- A toy robot needs a red drill for a hand. It does not spin, and children from three years will poke with it.
- Origin: centre of the cuff's rim; z up along the arm; mm.
- The cuff closes round it in two halves, front and rear. Its end wall is 1.4 thick with a 12.1 round opening; above it there is room 13.8 across and 2 high.
- Front and rear, the cuff has a rib 4.8 wide that reaches 0.7 below the rim, from a radius of 7.15 outward.
- The cuff is 16.6 across. The robot's hip and knee pass 10 from the axis down to z −19, and 9 below that. The ankle juts out to within 2 of the axis from z −33 down.
- It must stay in under a 90 N pull in any direction, and must not turn.
- 300,000 a year.

Because the cuff closes in halves, the drill can be one piece with a flanged stem, and needs no screw. The 12 mm neck leads to a flange 13.3 mm across, which overlaps the opening by 24 mm². A straight 90 N pull gives about 4 MPa there. Sideways at the tip, 27 mm out, the same pull tips the drill on the edge of its shoulder, and gives about 18 MPa at the far side of the flange. ABS yields at about 40 MPa, so the drill stays in.

Notches 5.0 mm wide and 0.6 mm deep in the rim take the cuff's ribs, so it cannot turn.

It is moulded in red ABS in a split cavity. Solid, it would be up to 17 mm thick and would sink, so a core draws out through the stem. The bore is 10 mm wide at its mouth, which leaves 1 mm of neck, and it narrows toward the tip.

The 20 flutes are 0.4 mm deep and open toward the pull of their half of the mould, so they release. The tip is blunt, 5.2 mm across with a rounded edge, because children will poke with it. The lugs reach 9.4 mm from the axis and clear the hip.

The part in CadQuery (millimetres):

```python
"""Drill. About its axis, with the cuff's rim at z = 0."""

import math
import cadquery as cq

FRONT, REAR = -1, 1  # the two sides of a parting, along y
WALL = 1.4
DRAFT = 1.5
BORE_DRAFT = 0.6
GAP = 0.1  # round a piece that lies in another
CUFF_Z = -26.8
CUFF_RIB = [(2.4, CUFF_Z - 0.7, 0.5), (2.4, -24, 0), (1.8, -17.6, 0.5)]
LUG_X = 9.4
LUG_W = 3.4
DRILL = [(-27.4, 2.6, 0.4), (-23.3, 3.1, 0), (-21.9, 5.6, 0.5), (-18.9, 5.9, 0), (-18.6, 6.8, 0.3), (-15.6, 7, 0.3),
         (-15.3, 6.5, 0), (-10.8, 7.1, 0), (-10.3, 8.3, 0.4), (-7.3, 8.6, 0.3), (-7, 7.8, 0), (-0.2, 8.1, 0)]
DRILL_BORE = [(-25.7, 1.2), (-22.2, 1.6), (-20.6, 4.2), (-15, 4.8), (3, 5)]
FLUTES, FLUTE_BAND, FLUTE_D, FLUTE_DEPTH = 20, ((-15.1, 6.5), (-11, 7.1)), 2, 0.4
DRILL_LUG_Z, LUG_NICK_Z = -8.8, -4.4
DRILL_SHIELD, DRILL_FIELD = [(3.4, -7.5, 0), (5.3, -0.5, 0)], [(2.2, -6.8, 0), (4.2, 0.5, 0)]
STUDS, STUD_D = [(-2.1, -2), (0, -2), (2.1, -2), (-1.3, -3.9), (1.3, -3.9), (0, -5.6)], 1.3
DRILL_NECK_D, DRILL_FLANGE_D = 12, 13.3


def both(half):
    """A whole outline from its half at +x."""
    return [*half, *((-x, z, r) for x, z, r in reversed(half))]


def outline(workplane, corners, grow=0):
    """A closed wire through corners (x, y, radius), given anticlockwise, and moved out by grow."""
    bends = []
    for a, b, c in zip([corners[-1], *corners], corners, [*corners[1:], corners[0]]):
        a, b, c, radius = cq.Vector(*a[:2]), cq.Vector(*b[:2]), cq.Vector(*c[:2]), b[2]
        u, v = (b - a).normalized(), (c - b).normalized()
        corner = b + cq.Vector(u.y + v.y, -u.x - v.x) * (grow / (1 + u.dot(v)))
        if radius:
            radius += grow
            turn = math.acos(min(u.dot(v), 1)) / 2
            back = radius * math.tan(turn)
            middle = corner + (v - u).normalized() * (radius / math.cos(turn) - radius)
            bends.append([corner - u * back, middle, corner + v * back])
        else:
            bends.append([corner])
    points = [[(p.x, p.y) for p in bend] for bend in bends]
    drawn = workplane.moveTo(*points[0][0])
    for i, bend in enumerate(points):
        if i:
            drawn = drawn.lineTo(*bend[0])
        if len(bend) == 3:
            drawn = drawn.threePointArc(*bend[1:])
    return drawn.close()


def prism(corners, side, start, end, true_at=0, draft=DRAFT):
    """A front outline drawn from one depth to another on that side; it narrows outward by draft."""
    slope = math.tan(math.radians(draft))
    wires = [
        outline(cq.Workplane("XZ", origin=(0, side * depth, 0)), corners, -slope * (depth - true_at)).val()
        for depth in (start, end)
    ]
    return cq.Workplane(obj=cq.Solid.makeLoft(wires, True))


def turned(profile, plane):
    """A body of revolution from points (along, radius, fillet), about the x of its plane."""
    corners = [(p[0], p[1], p[2] if len(p) > 2 else 0) for p in profile]
    return outline(cq.Workplane(plane), corners).revolve(360, (0, 0), (1, 0))


def upright(side=FRONT):
    """A plane for a body about z; its seam is away from that side."""
    return cq.Plane(origin=(0, 0, 0), xDir=(0, 0, 1), normal=(side, 0, 0))


def flute(turn):
    """One flute of the drill, open along the pull of its half of the mould."""
    slots = []
    for z, band in FLUTE_BAND:
        at = band + FLUTE_D / 2 - FLUTE_DEPTH
        centre = (at * math.cos(turn), at * math.sin(turn) + math.copysign(0.5, math.sin(turn)), z)
        slots.append(cq.Workplane("XY", origin=centre).slot2D(1 + FLUTE_D, FLUTE_D, 90).val())
    return cq.Workplane(obj=cq.Solid.makeLoft(slots, True))


tip, (top, r, _) = DRILL[0][0], DRILL[-1]
under, neck, flange = WALL + GAP, DRILL_NECK_D / 2, DRILL_FLANGE_D / 2
stem = [(top + 0.05, neck), (under, neck), (under + 0.05, flange), (under + 1.1, flange), (under + 1.2, 0)]
drill = turned([(tip - 0.1, 0), *DRILL, *stem], cq.Plane(origin=(0, 0, 0), xDir=(0, 0, 1), normal=(0, -1, 0)))

for side in (FRONT, REAR):
    # Two lugs, and a field of studs between slanted ribs
    lug = prism(both([(LUG_X, DRILL_LUG_Z, 0.6), (LUG_X, top - 0.1, 0.6)]), side, 0, LUG_W / 2, true_at=LUG_W / 2)
    lug = (
        lug.faces("<Y" if side == FRONT else ">Y")
        .edges()
        .filter(lambda e: e.Center().z > DRILL_LUG_Z + 1)
        .fillet(0.5)
    )
    drill = drill.union(lug)

    shield = turned([(-9, 0), (-9, r + 0.3), (0, r + 0.6), (0, 0)], upright(side))
    drill = drill.union(prism(both(DRILL_SHIELD), side, 3, 10, true_at=8).intersect(shield))
    floor = turned([(-9, 0), (-9, r - 0.2), (1, r + 0.1), (1, 0)], upright(side))
    drill = drill.cut(prism(both(DRILL_FIELD), side, 3, 10, true_at=8, draft=-DRAFT).cut(floor))

    stud = [(r - 1, 0), (r - 1, STUD_D / 2), (r + 0.4, STUD_D / 2 - 0.1, 0.4), (r + 0.4, 0)]
    for x, z in STUDS:
        drill = drill.union(turned(stud, cq.Plane(origin=(x, 0, z), xDir=(0, side, 0), normal=(0, 0, 1))))

    # The cuff's rib drops into this notch, and keeps the drill from turning
    notch = prism(both([(x + GAP, z - CUFF_Z - GAP, 0) for x, z, _ in CUFF_RIB[:2]]), side, 2, 10, true_at=8, draft=-BORE_DRAFT)
    core = cq.Workplane("XY", origin=(0, 0, -2)).circle((DRILL_FLANGE_D + 0.6) / 2).extrude(6)
    drill = drill.cut(notch.cut(core))

nick = cq.Workplane("XZ", origin=(LUG_X + 0.3, 0, LUG_NICK_Z)).circle(1.2 / 2).extrude(LUG_W, both=True)
drill = drill.cut(nick).cut(nick.mirror("YZ"))

for k in range(FLUTES):
    drill = drill.cut(flute(math.radians((k + 0.5) * 360 / FLUTES)))

drill = drill.cut(turned([(DRILL_BORE[0][0], 0), *DRILL_BORE, (DRILL_BORE[-1][0], 0)], upright()))

result = drill
```
